On each side of a small survey submersible a short outrigger carries trim ballast, and this member is its forward brace. It joins two parallel aluminium faces that stand 92 mm apart: a solid root bar 12 mm high and a tip plate 11 mm high, with a 3 mm hole in the tip plate on the member's axis. It runs back at 24 degrees from square to them. A hand on the tip can put 50 N of vertical load on it, it lives in sea water, and nothing can be heat-treated once it is in place. Ten are needed each year.

A 50 N load at the end of a brace 92/cos 24° = 101 mm long bends it with 5.0 N m at the root. A 10 mm tube with a 1.5 mm wall has a section modulus of 75 mm³, so it sees 67 MPa, against the roughly 110 MPa that 6061 bears beside a weld without heat treatment. Solid bar would weigh about twice as much.

The 10 mm diameter leaves 1 mm of the root bar above and below for the weld, and 0.5 mm at the tip plate. The material is 6061-T6, which welds to its neighbours without mixing metals in sea water.

Both ends are sawn at the same 24 degree mitre, so they lie flat on the parallel faces. The open 7 mm bore meets the hole in the tip plate, which lets the hot air out while the last weld is closed.

The model, in CadQuery:

```python
"""Outrigger front tube."""

import math
import cadquery as cq

RIG_D = 10
RIG_WALL = 1.5
RIG_SPAN = 92
RIG_SWEEP = 24


def tan(degrees):
    return math.tan(math.radians(degrees))


d = RIG_D
wall = RIG_WALL
span = RIG_SPAN
sweep = RIG_SWEEP

length, lean = span / math.cos(math.radians(sweep)), d * tan(sweep)
tube = (
    cq.Workplane("YZ")
    .workplane(offset=-d)
    .circle(d / 2)
    .circle(d / 2 - wall)
    .extrude(length + 2 * d)
)
mitre = (
    cq.Workplane("XY")
    .polyline([(lean, -d), (length + lean, -d), (length - lean, d), (-lean, d)])
    .close()
    .extrude(d, both=True)
)

result = tube.intersect(mitre)
```
